A right-angle live tool holder for lathe turrets needs a housing for its spindle. A flange body 21 mm thick separates it from the turret. Heights count from the shank axis, positive towards the tool; distances from the turret's face.
- Spindle axis: 70 mm out. Front bearing: outer ring 55 mm, back at −19. Bevel wheel: 62 mm across, from −53 rearward. Rear bearing carrier: 63 mm spigot at −73, four M5 screws on 56 x 56 mm.
- Pinion cartridge: 45 mm, 17 mm deep from the flange body, at −42.75, square to the spindle and crossing its axis. Three M4 screws on a 56 mm circle hold it. Its pinion, 38 mm across, reaches 51 mm out.
- Seal collar: M62 x 1, seated at +7.
- Four M10 turret bolts on 64 x 64 mm; each head needs 18 mm.
- Flange body: four M6 screws, 34 mm to either side at +16.5 and −61, and two 6 mm dowels. It houses the spur gears; a 1.5 mm O-ring round their room seals the joint.
- Grease: one way in to the spur gears, one to the bevel gears, and one out.
- Accessories: two M10 holes in the face, 34.5 mm to either side, 97.5 mm out.
- Coolant at 20 bar arrives 33 mm to either side at −15, for three face nozzles (M10 x 1, 12 mm head) and the carrier.
- Tool loads: 2,000 N rearward, 1,500 N across.
- Room: 95 mm wide, 120 mm out, +50 to −140.
- 300 a year, in emulsion and chips.

Two crossing axes must stay true in one body, so I mill it from a heat-treated block of 42CrMo4, grind the bearing seat and blacken it. At 300 a year a casting pattern would not pay.

Only a 13 mm thick flange rises to +42.5 mm, where the front turret bolts need it. The rest stops at +8.5 mm, so a long tool can start well back.

The front bearing enters from the face and rests on a shoulder 3.5 mm wide, which takes the 2,000 N at about 4 MPa. The 62 mm wheel cannot pass that seat, so a 63 mm bore opens from the rear.

The rear bolts' 18 mm counterbores would leave 1.5 mm of wall at the sides of the 85 mm body. I open them sideways instead.

The 12 mm counterbores of the two outer nozzles would leave still less: 0.4 mm, which the edge chamfer would turn into a feather edge. I open them sideways too, 12 mm wide and 8 mm deep.

Coolant runs in straight 4.2 mm drillings. One along each side passes 3.4 mm outside the bearing seat; a cross drilling joins them and is plugged at its mouth.

The model, in CadQuery:

```python
"""Head. The origin lies on the shank axis, in the turret's face: -y leads away from the turret, +z towards the tool."""

import cadquery as cq
from math import cos, radians, sin, tan

BREAK = 0.5  # chamfer of outer edges
LEAD_IN = 0.3  # chamfer at the mouth of a seat
TIGHT = 0.02  # bearing cup and dowels
CORNERS = [(-1, -1), (1, -1), (1, 1), (-1, 1)]
WIDTH = 85
TOP = WIDTH / 2
FACE = 8.5
BACK, BACK_CHAMFER = -73, 5
JOINT, FLANGE, END = -21, -34, -107
SPINDLE_Y = -70
END_BEVEL, END_BEVEL_ANGLE = 2.5, 30
BOLT_PITCH, BOLT_D, BOLT_HEAD_D, BOLT_SEAT = 64, 11, 18, -24
BOLTS = [(x * BOLT_PITCH / 2, z * BOLT_PITCH / 2) for x, z in CORNERS]
BOLT_RELIEF_W = 20  # opens the rear bolts' counterbores to the sides
JOINT_SCREWS = [(side * 34, z) for z in (16.5, -61) for side in (-1, 1)]
DOWELS = [(-30, 7), (33, -49)]
DOWEL_D = 6
DOWEL_DEPTH = 9
INPUT_ROOM_D = 45
LAY_ROOM_D = 49
CHAMBER_CORNER_R = 5.5
CHAMBER_WAIST_R = 12
GASKET_OFFSET, GASKET_GROOVE_W = 1.3, 2
GLAND_DEPTH = 1.15
SPUR_MODULE = 1.5
INPUT_TEETH = 27
LAY_TEETH = 30
LAY_Z = -SPUR_MODULE * (INPUT_TEETH + LAY_TEETH) / 2
PINION_BACK = 32
FRONT_BEARING = (30, 55, 17, 17, 13, 6, 19, 16)  # 32006
FRONT_SEAT_D = FRONT_BEARING[1] - TIGHT
FRONT_CUP_Z = -19
CARTRIDGE_D = 45
EAR_CIRCLE = 56
EAR_ANGLES = (45, 135, 270)
EARS = [(EAR_CIRCLE / 2 * cos(radians(a)), EAR_CIRCLE / 2 * sin(radians(a))) for a in EAR_ANGLES]
CARTRIDGE_SCREWS = [(x, LAY_Z - y) for x, y in EARS]
PINION_BACK_Y = SPINDLE_Y + PINION_BACK
CAGE_ROOM, WAIST_D, WHEEL_ROOM_Z = (48, FRONT_CUP_Z - 1.5), 40, -52
CARTRIDGE_ROOM, PINION_ROOM = (CARTRIDGE_D, PINION_BACK_Y - 1), (39.5, -60)
RECESS_D = 70
RECESS_Z = 7
COLLAR_THREAD = 62
COLLAR_PITCH = 1
COLLAR_THREAD_L = 7
COLLAR_THREAD_Z = RECESS_Z - COLLAR_THREAD_L - 0.5
COLLAR_CORE, COLLAR_PILOT = (COLLAR_THREAD - COLLAR_PITCH, COLLAR_THREAD_Z - 1.5), (60.5, FRONT_CUP_Z + FRONT_BEARING[4])
COLLAR_GLAND_D = 62.3
COLLAR_GLAND_W = 2.2
ACCESSORY_HOLES = [(side * 34.5, -97.5) for side in (-1, 1)]  # M10
CARRIER_SCREWS = [(x * 28, y * 28) for x, y in CORNERS]
REAR_BORE_D = 63
REAR_LEAD_IN = 0.6
NOZZLE_D, NOZZLE_L, NOZZLE_R, NOZZLE_ANGLES = 12, 8, 38.4, (160, 40, -20)
NOZZLES = [(NOZZLE_R * cos(radians(a)), SPINDLE_Y + NOZZLE_R * sin(radians(a))) for a in NOZZLE_ANGLES]
NOZZLE_RELIEFS = [(-TOP, NOZZLES[0][1]), (TOP, NOZZLES[2][1])]  # open the outer nozzles' counterbores to the sides
NOZZLE_THREAD = 10
NOZZLE_REACH = 18
DUCT_D = 4.2
OVERRUN = 2.5
NOZZLE_FEED_D = 9
GALLERY_X, GALLERY_Z, CROSS_DUCT_L = 33, -15, 80
RISER_ANGLE = -60
RISER_R = 37
PORTS = [(side * GALLERY_X, GALLERY_Z) for side in (-1, 1)]
RISER_X, RISER_Y = RISER_R * cos(radians(RISER_ANGLE)), SPINDLE_Y + RISER_R * sin(radians(RISER_ANGLE))
GREASE_PLUGS = [(side * 16.5, -29) for side in (-1, 1)]
RAMP_W = 8
RAMP_L = 5.5
RAMP_ANGLE = 5
RAMP_CENTRE = (*GREASE_PLUGS[1], TOP - RAMP_L * tan(radians(RAMP_ANGLE)))
GREASE_DEPTHS, PURGE_Z = (55, 71), -58
GREASE_OUTLET = (GREASE_PLUGS[0][0], TOP - GREASE_DEPTHS[0] + OVERRUN)


def tapped(spots, d, core, thread_depth, drill_depth, mouth):
    """Cuts a tapped hole at each of the points on the stack."""
    points = spots.vals()
    return spots.cskHole(d, mouth, 90, thread_depth).newObject(points).hole(core, drill_depth)


def dowel_hole(spots, d):
    """Cuts a reamed hole at each of the points on the stack."""
    points = spots.vals()
    reamed = spots.cskHole(d, DOWEL_D + 2 * LEAD_IN, 90, DOWEL_DEPTH)
    return reamed.newObject(points).hole(DOWEL_D - 0.2, DOWEL_DEPTH + 1)


def facing(body, y, spots):
    """Puts (x, z) spots of a face that looks along +y on the body's stack."""
    plane = cq.Plane((0, y, 0), (1, 0, 0), (0, 1, 0))
    return body.copyWorkplane(cq.Workplane(plane)).pushPoints([(x, -z) for x, z in spots])


JOINT_TAP = (6, 5, 8.5, 10.5, 6.4)
M4_TAP = (4, 3.3, 7.5, 9.5, 4.2)
CARRIER_TAP = (5, 4.2, 11.5, 14, 5.4)
ACCESSORY_TAP = (10, 8.5, 12, 16, 12.5)
PLUG_TAP = (5, DUCT_D, 7, 9, 6.4)


def chamber(grow):
    """Outline of the room round spur gears and cartridge, waisted between the turret bolts, as deep as the gland."""
    r = LAY_ROOM_D / 2 + grow
    joint = cq.Workplane("XZ", origin=(0, JOINT, 0))
    input_room = joint.circle(INPUT_ROOM_D / 2 + grow).extrude(GLAND_DEPTH)
    return (
        cq.Workplane("XZ", origin=(0, JOINT, LAY_Z))
        .moveTo(r, 0)
        .threePointArc((0, r), (-r, 0))
        .lineTo(-r, -r)
        .lineTo(r, -r)
        .close()
        .extrude(GLAND_DEPTH)
        .union(input_room)
        .edges("|Y")
        .edges("<Z")
        .fillet(CHAMBER_CORNER_R + grow)
        .edges("|Y")
        .edges(cq.selectors.BoxSelector((-TOP, END, LAY_Z + 1), (TOP, 0, -1)))
        .fillet(CHAMBER_WAIST_R - grow)
    )


head = (
    cq.Workplane("YZ")
    .polyline([(END, BACK), (JOINT, BACK), (JOINT, TOP), (FLANGE, TOP), (FLANGE, FACE), (END, FACE)])
    .close()
    .extrude(WIDTH / 2, both=True)
    .edges(-cq.selectors.NearestToPointSelector((0, FLANGE, FACE)))
    .chamfer(BREAK)
)
end_bevel = (
    cq.Workplane("XY", origin=(0, 0, BACK))
    .polyline([(TOP, END), (TOP, END + END_BEVEL), (TOP - END_BEVEL * tan(radians(END_BEVEL_ANGLE)), END)])
    .close()
    .extrude(FACE - BACK)
)
back_chamfer = (
    cq.Workplane("XZ")
    .polyline([(TOP, BACK), (TOP, BACK + BACK_CHAMFER), (TOP - BACK_CHAMFER, BACK)])
    .close()
    .extrude(-END)
)
for corner in (end_bevel, back_chamfer):
    head = head.cut(corner).cut(corner.mirror("YZ"))

# Spindle bore, from the face and from the back
front = cq.Workplane("XY", origin=(0, SPINDLE_Y, FACE))
for d, floor in [(RECESS_D, RECESS_Z), (COLLAR_THREAD, COLLAR_THREAD_Z), COLLAR_CORE, COLLAR_PILOT, CAGE_ROOM, (WAIST_D, BACK)]:
    head = head.copyWorkplane(front).hole(d, FACE - floor)
head = (
    head.copyWorkplane(cq.Workplane("XY", origin=(0, SPINDLE_Y, RECESS_Z)))
    .cskHole(COLLAR_GLAND_D, COLLAR_GLAND_D + 2 * LEAD_IN, 90, COLLAR_GLAND_W)
    .copyWorkplane(cq.Workplane("XY", origin=(0, SPINDLE_Y, COLLAR_PILOT[1])))
    .cskHole(FRONT_SEAT_D, FRONT_SEAT_D + 2 * BREAK, 90, COLLAR_PILOT[1] - FRONT_CUP_Z)
)
rear = cq.Workplane(cq.Plane((0, SPINDLE_Y, BACK), (1, 0, 0), (0, 0, -1)))
head = head.copyWorkplane(rear).cskHole(REAR_BORE_D, REAR_BORE_D + 2 * REAR_LEAD_IN, 90, WHEEL_ROOM_Z - BACK)
head = tapped(head.copyWorkplane(rear).pushPoints(CARRIER_SCREWS), *CARRIER_TAP)

# Joint face: O-ring groove, pinion bore, screws, dowels and turret bolts
groove = chamber(GASKET_OFFSET + GASKET_GROOVE_W / 2).cut(chamber(GASKET_OFFSET - GASKET_GROOVE_W / 2))
head = head.cut(groove)
head = facing(head, JOINT, [(0, LAY_Z)]).cskHole(CARTRIDGE_D, CARTRIDGE_D + 2 * LEAD_IN, 90, JOINT - CARTRIDGE_ROOM[1])
head = facing(head, CARTRIDGE_ROOM[1], [(0, LAY_Z)]).cskHole(PINION_ROOM[0], CARTRIDGE_D, 90, CARTRIDGE_ROOM[1] - PINION_ROOM[1])
head = tapped(facing(head, JOINT, CARTRIDGE_SCREWS), *M4_TAP)
head = tapped(facing(head, JOINT, JOINT_SCREWS), *JOINT_TAP)
head = dowel_hole(facing(head, JOINT, DOWELS), DOWEL_D - TIGHT)
head = (
    head.copyWorkplane(cq.Workplane("XZ", origin=(0, END, 0)))
    .pushPoints(BOLTS)
    .cboreHole(BOLT_D, BOLT_HEAD_D, BOLT_SEAT - END)
)
for side in (-1, 1):
    relief = (
        cq.Workplane("YZ", origin=(side * TOP, END, -BOLT_PITCH / 2))
        .slot2D(2 * (FLANGE - END), BOLT_RELIEF_W)
        .extrude(TOP - BOLT_PITCH / 2, both=True)
    )
    head = head.cut(relief)

# Face
face = cq.Workplane("XY", origin=(0, 0, FACE))
head = tapped(head.copyWorkplane(face).pushPoints(ACCESSORY_HOLES), *ACCESSORY_TAP)
head = (
    head.copyWorkplane(face)
    .pushPoints(NOZZLES)
    .cboreHole(NOZZLE_FEED_D, NOZZLE_D, NOZZLE_L, FACE - GALLERY_Z + OVERRUN)
    .pushPoints(NOZZLES)
    .hole(NOZZLE_THREAD, NOZZLE_REACH + OVERRUN)
    .pushPoints(NOZZLE_RELIEFS)
    .rect(2 * (TOP - NOZZLES[2][0]), NOZZLE_D)
    .cutBlind(-NOZZLE_L)
)

# Grease ways
for (x, y), depth in zip(GREASE_PLUGS, GREASE_DEPTHS):
    plug = cq.Workplane("XY", origin=(x, y, TOP))
    head = tapped(head.copyWorkplane(plug), *PLUG_TAP).copyWorkplane(plug).hole(DUCT_D, depth)
slope = radians(RAMP_ANGLE)
ramp = (
    cq.Workplane(cq.Plane(RAMP_CENTRE, (cos(slope), 0, sin(slope)), (-sin(slope), 0, cos(slope))))
    .center(RAMP_L, 0)
    .slot2D(2 * RAMP_L + RAMP_W, RAMP_W)
    .extrude(RAMP_W)
)
head = head.cut(ramp)
head = facing(head, JOINT, [GREASE_OUTLET]).hole(DUCT_D, JOINT - GREASE_PLUGS[0][1])
purge = cq.Workplane("ZY", origin=(-TOP, SPINDLE_Y, PURGE_Z))
head = tapped(head.copyWorkplane(purge), *PLUG_TAP).copyWorkplane(purge).hole(DUCT_D, TOP)

# Coolant: two galleries, the cross drilling that joins them, and the riser to the bearing carrier
head = facing(head, JOINT, PORTS).hole(DUCT_D, JOINT - RISER_Y + OVERRUN)
cross = cq.Workplane("YZ", origin=(TOP, RISER_Y, GALLERY_Z))
head = tapped(head.copyWorkplane(cross), *PLUG_TAP).copyWorkplane(cross).hole(DUCT_D, CROSS_DUCT_L)
riser = (
    cq.Workplane("XY", origin=(RISER_X, RISER_Y, BACK))
    .circle(DUCT_D / 2)
    .extrude(GALLERY_Z - BACK + OVERRUN)
)
head = head.cut(riser)

result = head
```
